Visitors see this white, arch-shaped panel on the left of a robot's bell-shaped skirt. Datum: robot centre at floor level; x to the left, front −y.

- Skin, as half-width at height: 299 at 70, 297 at 165, 289 at 250, 262 at 410, 232 at 530. Level sections are nearly round.
- A coloured arch strip lies behind the edge and should be lapped by about 14. Its inner edge runs 14 inside a curve through y ±215 at height 160, ±196 at 266, ±150 at 383, and 522 at the crown. In front the strip stops at height 195; below the slot, the front foot lies behind the edge instead.
- A moving bumper ends at height 84 and must not rub.
- A scanner looks out between heights 162 and 195, from the front back to y −9, where its slot ends round.
- Slot floor and ceiling, the piece that closes the slot's round end, and two feet at 41° and 125° from the front, are attached behind.
- Knocks from shoes and trolleys; wiped with cleaner.
- 120 a year; little money for tools.

The panel is a shallow curved shell, about 430 mm each way, and only its outer face is seen. Formed ABS needs one simple tool; an injection mould would not pay at 120 a year. ABS also bonds and paints well, and the wall is 3 mm.

The tool draws straight out to the side. At the lower edge the skin turns back by less than 50 degrees, so nothing undercuts, and the draw is about 95 mm deep.

A router then trims the outline. The edge follows the given arch, which leaves 14 mm of strip behind it as a bonding flange; below the slot in front, the foot takes the strip's place. The lower edge is at 86, 2 mm above the bumper.

The scanner's slot is cut in from the front edge and ends in a half round of 16.5 mm radius at y −9. It leaves the lower front as a tongue, joined to the rest only behind the slot. The slot's floor and the front foot support that tongue once they are bonded in. Bonded faces stay unpainted.

CAD program (FreeCAD, mm):

```python
"""Side panel left."""

import math

import FreeCAD as App
import Part
from FreeCAD import Vector

WALL = 3
BODY = [(70, 299, -299, 299, 0, 2, 2), (165, 297, -297, 297, 0, 2, 2), (250, 289, -289, 289, 0, 2, 2), (410, 262, -253, 248, 0, 2, 2),
        (530, 232, -216, 209, 0, 2, 2), (645, 200, -177, 171, 0, 2, 2), (690, 188, -165, 154, 2, 2, 2), (735, 176, -173, 145, 6, 2, 2),
        (780, 173, -185, 150, 4, 2, 2), (830, 185, -197, 158, -2, 2.1, 2.05), (900, 201, -187, 165, -9, 2.3, 2.1),
        (1000, 211, -170, 171, -19, 2.5, 2.2), (1100, 211, -154, 174, -30, 2.6, 2.2), (1200, 203, -138, 170, -40, 2.6, 2.2),
        (1350, 182, -111, 156, -56, 2.6, 2.2)]
HEM_TOP = 86
SLIT_LOW = 162
SLIT_HIGH = 195
SLIT_END = -9
ARCH_IN = [(219, 60), (215, 160), (196, 266), (150, 383), (100, 458), (54, 503), (0, 522)]


def eased(rows, at):
    """The columns of a table at a value of its first column, on a smooth curve through the rows."""
    k = min(max(sum(row[0] <= at for row in rows) - 1, 0), len(rows) - 2)

    def slope(i, column):
        a, b, c = rows[min(max(i - 1, 0), len(rows) - 3):][:3]
        first, second = (b[column] - a[column]) / (b[0] - a[0]), (c[column] - b[column]) / (c[0] - b[0])
        return first + (second - first) * (2 * rows[i][0] - a[0] - b[0]) / (c[0] - a[0])

    step = rows[k + 1][0] - rows[k][0]
    t = (at - rows[k][0]) / step
    return [(1 + 2 * t) * (1 - t) ** 2 * rows[k][c] + t * t * (3 - 2 * t) * rows[k + 1][c] + step * t * (1 - t) * ((1 - t) * slope(k, c) - t * slope(k + 1, c))
            for c in range(1, len(rows[0]))]


def body_point(turn, z):
    """The skin of skirt, waist and torso; turn runs from the back (0) over +x."""
    half, front, back, widest, front_full, back_full = eased(BODY, z)
    across, along = math.sin(math.radians(turn)), math.cos(math.radians(turn))
    deep, full = (back - widest, back_full) if along > 0 else (widest - front, front_full)
    reach = (abs(across / half) ** full + abs(along / deep) ** full) ** (-1 / full)
    return Vector(reach * across, widest + reach * along, z)


def under(point, turn, station, depth):
    """The point of a section that lies so deep under the skin."""
    spot = point(turn, station)
    if not depth:
        return spot
    along = (point(turn + 1, station) - point(turn - 1, station)).normalize()
    normal = along.cross(point(turn, station + 0.5) - point(turn, station - 0.5)).normalize()
    inward = point(turn + 180, station) - spot
    inward = (inward - along * inward.dot(along)).normalize()
    return spot + inward * (depth / abs(inward.dot(normal)))


def ring_of(points):
    """A smooth closed wire through points."""
    curve = Part.BSplineCurve()
    curve.interpolate(Points=points, PeriodicFlag=True, Parameters=[float(k) for k in range(len(points) + 1)])
    return Part.Wire([curve.toShape()])


def lofted(point, first, last, steps, depth=0, count=24):
    """A smooth solid through even sections of a skin, so deep under it."""
    stations = [first + (last - first) * k / steps for k in range(steps + 1)]
    rings = [ring_of([under(point, 360 * k / count, station, depth) for k in range(count)]) for station in stations]
    return Part.makeLoft(rings, True, False, False, 8)


def skirt(depth=0):
    return lofted(body_point, 74 - depth, 734 + depth, 40, depth)


def slab(x0, x1, y0, y1, z0, z1):
    return Part.makeBox(x1 - x0, y1 - y0, z1 - z0, Vector(x0, y0, z0))


def across(edges, x0=-330, x1=330):
    """An outline in y and z, drawn at x = 0, as a solid from x0 to x1."""
    face = Part.Face(Part.Wire(edges))
    return face.translated(Vector(x0, 0, 0)).extrude(Vector(x1 - x0, 0, 0))


def arch(half):
    """What lies under a side arch."""
    points = [Vector(0, -y, z) for y, z in half] + [Vector(0, y, z) for y, z in half[-2::-1]]
    curve = Part.BSplineCurve()
    curve.interpolate(points)
    return across([curve.toShape(), Part.makeLine(points[-1], points[0])])


def slit():
    radius, middle = (SLIT_HIGH - SLIT_LOW) / 2, (SLIT_HIGH + SLIT_LOW) / 2
    low, high = Vector(0, SLIT_END - radius, SLIT_LOW), Vector(0, SLIT_END - radius, SLIT_HIGH)
    end = Part.Arc(low, Vector(0, SLIT_END, middle), high).toShape()
    sides = Part.makePolygon([high, Vector(0, -330, SLIT_HIGH), Vector(0, -330, SLIT_LOW), low])
    return across([end] + sides.Edges)


def make_side_panel_left():
    panel = skirt().cut(skirt(WALL))
    panel = panel.common(slab(100, 320, -320, 320, HEM_TOP, 740))
    panel = panel.common(arch(ARCH_IN))
    return panel.cut(slit())


result = make_side_panel_left()
Part.show(result)
```
